- What it does: closes a quadcopter arm from below and stands the craft on the ground.
- Datum: the arm's hinge axis, at the arm's underside; x along the arm, z up.
- Arm: a channel 8.6 mm wide inside, leading to a round pod 20 mm across inside, centred at x = 42.1. Screw bosses at (16, 0) and (42.1, ±6.6), and three ribs at the pod's wall, all end at z = 2.6.
- Screws: 1.7 x 5 mm, heads 3.2 mm across and 1.4 mm high, not to stand proud.
- A sprung plunger sits in the arm. Its heel reaches from x = 10.2 to 11.4, and until the arm is mounted about 10 N push it down and out.
- A light board, 13 x 6 mm, lies in the pod at x = 39.8, with solder joints under its inner end.
- Ground: z = -29.15. Worst landing: 10 N on this foot.
- Warm air from the motor must get out of the pod.
- The same piece must fit left and right arms.
- Quantity: 240,000 a year.

Closing the arm and carrying the leg are done by one ABS moulding, symmetrical about the arm's centreline so that it fits both hands.

The plate over the channel is 1.3 mm thick and 8.3 mm wide. It starts at x = 10.35, so 1.05 mm of the plunger's heel lies over it and the spring can't push the plunger out.

In the pod the plate becomes a disc 2.6 mm thick. It meets the arm's three ribs, so an upward landing load is carried in compression. The screw heads sit in wells 1.5 mm deep. A pocket in the disc clears the light's solder joints, and two 2.6 mm holes let the air out.

The leg stands 6.7 mm outboard of the pod's centre, which widens the stance. It tapers from 5.9 x 10.4 mm to 4.6 x 7.2 mm. It is cored from both ends to walls of 1.2 to 1.7 mm, with a web between the cores, because a solid leg would sink and weigh more. Near the disc the pod's round trims the leg's two outer corners, and the wall there thins to about 0.5 mm.

The lower core narrows inward although the leg widens: across the arm it goes from 4.75 mm at the foot to 4.6 mm at its inner end, a draft of 0.6 degrees a side, which leaves side walls of 1.7 mm there. A core that widened with the leg, to 5.10 mm, would be undercut by 0.17 mm a side and couldn't be pulled out.

The part in CadQuery (millimetres):

```python
"""Arm cover. Closes the arm from below, keeps the detent in, and carries the leg and the pod's light.

Here z = 0 is the ground, so the arm's underside, the brief's datum, lies at z = 29.15.
"""

import math
import cadquery as cq

WALL = 1.2
RIB = 1.0
DRAFT = 1.0  # degrees
RIB_DRAFT = 0.6  # degrees
PLAY = 0.15  # a side, between mouldings that move
GLUE_GAP = 0.05
TAP_CLEAR = 2.0
TAP_WELL = 4.2
SEAM_Z = 29  # where the two shells meet
SLOT_Z = 38
ARM_L, ARM_W = 42.1, 11
ARM_Z = (SEAM_Z + PLAY, SLOT_Z - PLAY)
POD_D = 22.4
LEG_OUT, LEG_TOP, LEG_FOOT = 6.7, (5.9, 10.4), (4.6, 7.2)
PLUNGER_GUIDE, PLUNGER_HEEL = (8.8, 11.4), 1.2  # along the arm; the heel lies over the cover, which keeps plunger and spring in
COVER_T, COVER_END, LEG_PLATE = 1.3, PLUNGER_GUIDE[1] - PLUNGER_HEEL + PLAY, 2.6  # the last is the thickness of the disc that carries the leg
COVER_SCREWS = [(16, 0), (ARM_L, 6.6), (ARM_L, -6.6)]
COVER_VENT_D, COVER_VENT = 2.6, (ARM_L - 4.8, 5.4)  # and across; the motor's air leaves the pod here
COVER_SEAT = ARM_Z[0] + 1.5  # under the screw heads
CUP_D = TAP_WELL + 2 * RIB  # round a sunk screw head
LAMP_HOLES = (-4.9, 1.2)
POD_LAMP = (ARM_L - 2.3, 0, ARM_Z[0] + LEG_PLATE + GLUE_GAP)


def tan(degrees):
    return math.tan(math.radians(degrees))


def rounded_box(x0, x1, y0, y1, radius, z):
    """A closed wire round the rectangle, each corner rounded to the radius."""
    r, m = radius, radius * (1 - math.sqrt(0.5))
    return (
        cq.Workplane("XY", origin=(0, 0, z))
        .moveTo(x0, y0 + r)
        .threePointArc((x0 + m, y0 + m), (x0 + r, y0))
        .lineTo(x1 - r, y0)
        .threePointArc((x1 - m, y0 + m), (x1, y0 + r))
        .lineTo(x1, y1 - r)
        .threePointArc((x1 - m, y1 - m), (x1 - r, y1))
        .lineTo(x0 + r, y1)
        .threePointArc((x0 + m, y1 - m), (x0, y1 - r))
        .close()
        .val()
    )


def ruled(*sections):
    return cq.Workplane(obj=cq.Solid.makeLoft(list(sections), True))


def slab(x0, x1, y0, y1, z0, z1, draft, radius):
    """A block that has these sizes at z1 and grows toward z0 by its draft."""
    g = abs(z1 - z0) * tan(draft)
    return ruled(rounded_box(x0 - g, x1 + g, y0 - g, y1 + g, radius + g, z0), rounded_box(x0, x1, y0, y1, radius, z1))


def peg(x, y, d, z0, z1, draft):
    """A post or core pin that is d across at z1 and grows toward z0 by its draft."""
    height = abs(z1 - z0)
    return cq.Workplane(
        obj=cq.Solid.makeCone(d / 2 + height * tan(draft), d / 2, height, cq.Vector(x, y, z0), cq.Vector(0, 0, z1 - z0))
    )


def leg_section(z, inset=0.0):
    t = z / ARM_Z[0]
    thick, wide = (foot + (top - foot) * t - 2 * inset for top, foot in zip(LEG_TOP, LEG_FOOT))
    middle = ARM_L + LEG_OUT
    return rounded_box(middle - thick / 2, middle + thick / 2, -wide / 2, wide / 2, max(1.2 - inset, 0.4), z)


top, disc_top = ARM_Z[0] + COVER_T, ARM_Z[0] + LEG_PLATE
cover = (
    cq.Workplane("XY", origin=(COVER_END, 0, ARM_Z[0]))
    .box(ARM_L - COVER_END, ARM_W - 2 * WALL - 2 * PLAY, COVER_T, centered=(False, True, False))
    .edges("|Z")
    .fillet(1)
)
cover = cover.union(peg(ARM_L, 0, POD_D - 2 * WALL - 0.4, ARM_Z[0], disc_top, DRAFT))
leg = ruled(leg_section(0), leg_section(ARM_Z[0])).intersect(
    peg(ARM_L, 0, POD_D - 2 * WALL - 0.9, ARM_Z[0] + 1, -1, RIB_DRAFT)
)
cup = (
    cq.Workplane("XY", origin=(0, 0, top - 0.3))
    .pushPoints(COVER_SCREWS[:1])
    .circle(CUP_D / 2)
    .extrude(disc_top - top + 0.3)
)
cover = cover.union(leg).union(cup)

# room for the light's solder joints
x0, x1 = ARM_L - POD_D / 2, POD_LAMP[0] + LAMP_HOLES[0] + 1.4
depth = disc_top + 0.1 - top
grown = 2 * depth * tan(DRAFT)
lamp_room = (
    cq.Workplane("XY", origin=((x0 + x1) / 2, 0, top))
    .rect(x1 - x0, 4.8)
    .workplane(offset=depth)
    .rect(x1 - x0 + grown, 4.8 + grown)
    .loft(ruled=True)
)
cover = cover.cut(lamp_room)

# the leg widens upward, but its lower core narrows, so that it can be drawn out at the foot
leg_core = ruled(leg_section(8.5, 1.2), leg_section(ARM_Z[0] + LEG_PLATE + 1, 1.2))
foot_core = slab(ARM_L + LEG_OUT - 1, ARM_L + LEG_OUT + 1, -2.3, 2.3, -0.5, 7.3, RIB_DRAFT, 0.4)
cover = cover.cut(leg_core).cut(foot_core)

cover_wells = (
    cq.Workplane("XY", origin=(0, 0, ARM_Z[0] - 0.5))
    .pushPoints(COVER_SCREWS)
    .circle(TAP_WELL / 2)
    .extrude(COVER_SEAT - ARM_Z[0] + 0.5)
)
screw_holes = (
    cq.Workplane("XY", origin=(0, 0, ARM_Z[0]))
    .pushPoints(COVER_SCREWS)
    .circle(TAP_CLEAR / 2)
    .extrude(SLOT_Z - ARM_Z[0])
)
cover = cover.cut(cover_wells).cut(screw_holes)
for side in (1, -1):
    cover = cover.cut(peg(COVER_VENT[0], side * COVER_VENT[1], COVER_VENT_D, SLOT_Z, SEAM_Z, RIB_DRAFT))

result = cover
```
